The front ball bearing of a servo motor takes the shaft's thrust, and something has to keep its outer ring in the flange.

- Bearing: 47 mm outside; its turning inner ring is 28.6 mm across. The outer ring stands 0.15 mm proud of the flange's hub.
- The hub has four M3 threads at a radius of 27.5 mm, at 45° to the flange's sides.
- Thrust on the keeper: 167.5 N, away from the flange.
- The rotor, 42 mm across, is already on the shaft when this part is fitted, and it must pass over the rotor.
- Room: a 73 mm bore around it. The winding starts 4.1 mm behind the hub, and the screw heads must fit in that too.
- Motor interior at about 110 °C.
- Needed: 20,000 a year.

The rotor sets the hole and the bearing sets what is left to press on. A 42.6 mm hole passes the 42 mm rotor with 0.3 mm all round and still covers 2.2 mm of the 47 mm ring's edge. It stays well clear of the turning inner ring.

A flat ring does the whole job, so it is pierced and blanked from DC01 strip in one compound die, tumbled and zinc plated. At 1.5 mm thick it leaves 2.4 mm for screw heads before the winding. Screwed down, it bridges the 0.15 mm step and nips the bearing, so the ring has no end play.

The thrust comes to 167.5 / 4 = 42 N a screw, little for an M3. The outside is 63.5 mm, which leaves 2.5 mm of metal beyond the 3.4 mm screw holes and 4.7 mm to the bore around it.

CAD program (build123d, mm):

```python
"""Bearing keeper."""

from math import cos, radians, sin
from build123d import *

KEEPER_OD = 63.5
KEEPER_ID = 42.6
KEEPER_T = 1.5
KEEPER_SCREW_R = 27.5
DIAGONALS = (45, 135, 225, 315)
CLEARANCE = {2.5: 2.9, 3: 3.4, 4: 4.5}


def polar(radius, angle):
    return radius * cos(radians(angle)), radius * sin(radians(angle))


KEEPER_SCREWS = [polar(KEEPER_SCREW_R, a) for a in DIAGONALS]

with BuildPart() as keeper:
    with BuildSketch():
        Circle(KEEPER_OD / 2)
        Circle(KEEPER_ID / 2, mode=Mode.SUBTRACT)
        with Locations(*KEEPER_SCREWS):
            Circle(CLEARANCE[3] / 2, mode=Mode.SUBTRACT)
    extrude(amount=KEEPER_T)

result = keeper.part
```
